Air for one finger of a rehabilitation glove arrives in a soft tube, 5 mm outside and 3 mm inside, and has to pass through the rear wall of a clamping seat into a bellows. From the seat's rear face, the wall lies between 0.1 and 1.3 mm and leaves a round opening of 7.9 mm at its inner edge; the room behind it is 9.7 mm wide. The bellows' neck, with a 7.0 mm bore, lies between 8 and 15 mm, and the seat squeezes its outside to 7.9 mm between 13.7 and 14.2 mm. The seat opens in two halves for assembly. Pressure runs from -0.55 to +1.1 bar, and the tube may be tugged. Yearly need: 100,000.

At 1.1 bar the air pushes this piece out of the neck with 46.6 mm² x 0.11 = 5.1 N, and a tug on the tube adds to that. A 9 mm collar just inside the wall takes both, since it can't pass the 7.9 mm opening. The stem in the wall is 7.6 mm, so the seat shuts without clamping it. A second collar, from 7 to 8 mm, stops the neck.

The spigot has a 7.7 mm band that stretches the neck by 10%, then a 7.2 mm shank under the seat's squeeze. Outside the wall a single barb, 5 mm long with a 3.9 mm crest, holds the tube. The air passage is 1.8 mm there and opens to over 4 mm inside, which avoids a thick wall in the stem.

I mould it in PP, parted through the barb. One slide forms the whole spigot, so the seal has no parting line.

CAD program (build123d, mm):

```python
"""Inlet nipple. Feeds the first bellows through the rear wall of the base seat."""

from build123d import *

NECK_BORE = 7
NECK_L = 7
SPIGOT_D, SEAL_D, SPIGOT_BORE, COLLAR_D = NECK_BORE + 0.2, NECK_BORE + 0.7, 4.8, 9
SEAT_L = 15
SEAT_WALL = 1.2
JAW_D = 7.9
LATCH_TRAVEL = 0.3  # a clip can be pressed so far past its place, to snap in
STEM_D = JAW_D - LATCH_TRAVEL  # of the nipple in the seat's wall
TUBE_BORE = 3
HOSE_BORE = 4
BARB_L = 5
BARB_GRIP = 0.9
STEM_GRIP = 0.3
AIR_D = 1.8
SENSOR_TUBE_BORE = 2.5  # of another tube, not the one on this piece
BARB_COUNT = {SENSOR_TUBE_BORE: 1, TUBE_BORE: 1, HOSE_BORE: 2}


def outline(*runs):
    """A pattern piece: a curve through each run of points, and a straight edge from run to run."""
    with BuildSketch() as pattern:
        with BuildLine():
            for run, following in zip(runs, runs[1:] + runs[:1]):
                if len(run) > 1:
                    Spline(*run) if len(run) > 2 else Line(*run)
                Line(run[-1], following[0])
        make_face()
    return pattern.sketch


def polygon(points):
    return outline(*[[tuple(p)[:2]] for p in points])


def barb(root, bore=TUBE_BORE):
    """(radius, y) along a hose barb, from its root to its tip; the hose's has two crests."""
    tooth = [(STEM_GRIP, 0), (STEM_GRIP, BARB_L / 2), (BARB_GRIP, BARB_L / 2)]
    teeth = [((bore + grip) / 2, root + k * BARB_L + y) for k in range(BARB_COUNT[bore]) for grip, y in tooth]
    return [*teeth, (bore / 2, root + BARB_COUNT[bore] * BARB_L)]


def spigot(end):
    """(radius, y) along the spigot that fills a bellows' neck, from its shoulder to its chamfered end. The neck seals on the first band, stretched by 10%, and again under the seat's jaw."""
    root = end - NECK_L
    return [(SEAL_D / 2 + 0.03, root), (SEAL_D / 2, root + 3), (SPIGOT_D / 2, root + 4.5), (SPIGOT_D / 2, end - 0.6), (NECK_BORE / 2 - 0.25, end), (SPIGOT_BORE / 2, end)]


collar, r = SEAT_WALL + 0.4, STEM_D / 2
rings = [p for y in (collar, SEAT_L - NECK_L - 1) for p in ((r, y), (COLLAR_D / 2, y), (COLLAR_D / 2, y + 1), (r, y + 1))]
outside = [(r, 0), *rings[:-1]]
inside = [(SPIGOT_BORE / 2 - 0.2, 1.4), (AIR_D / 2, 1.2), (AIR_D / 2, -BARB_L)]
with BuildPart() as nipple:
    revolve(polygon([(r, -y) for r, y in barb(0)[::-1]] + outside + spigot(SEAT_L) + inside), Axis.Y)

result = nipple.part
```
